The front bearing of a motor sits in a pocket in the flange and must not move when someone pushes on the shaft. Design the piece that holds it in from behind.

Take the flange's boss face as datum, centred on the shaft. The boss is 70 mm across and has four M4 threads, 9 deep, on a 59 mm circle at 0, 90, 180 and 270 degrees. The bearing's outer ring is 47 across, and its face is usable from 41 outwards. It stands 0.15 proud of the boss, but bearings may be up to 0.12 narrower than nominal. The inner ring, 28.6 across, turns with the shaft at 2,000 rpm and must stay free. The push is 100 N. Behind the boss 20 mm are free. The motor is closed, but may see some condensation. Quantity: 400 a year.

A flat ring does this, laser-cut from 3 mm S355 and zinc plated against condensation. The bore of 41 lets it bear on the outer ring over a width of up to 2 mm, as the bearing's rounded edge takes at least 1 mm of the 3 between 41 and 47, and stays 6.2 mm clear of the turning inner ring. The outside matches the boss at 70, which leaves 3.25 mm of metal outside each 4.5 mm screw hole.

The ring is plain and flat because the bearing stands proud: even the narrowest one projects 0.03 mm, so the screws always clamp the bearing before the ring can rest on the boss. No step has to be machined to suit. The 100 N push is 25 N a screw, which is little for M4.

The part in CadQuery (millimetres):

```python
"""Bearing retainer; z points to the flange, and z = RETAINER_T is the face that rests on the bearing, nominally 0.15 behind the boss face."""

import cadquery as cq

CLEAR = {3: 3.4, 4: 4.5, 5: 5.5}
ABUT_D = 41
BOSS_D = 70
RETAINER_T = 3
RETAINER_PCD = 59

result = (
    cq.Workplane("XY")
    .circle(BOSS_D / 2)
    .circle(ABUT_D / 2)
    .polarArray(RETAINER_PCD / 2, 0, 360, 4)
    .circle(CLEAR[4] / 2)
    .extrude(RETAINER_T)
)
```
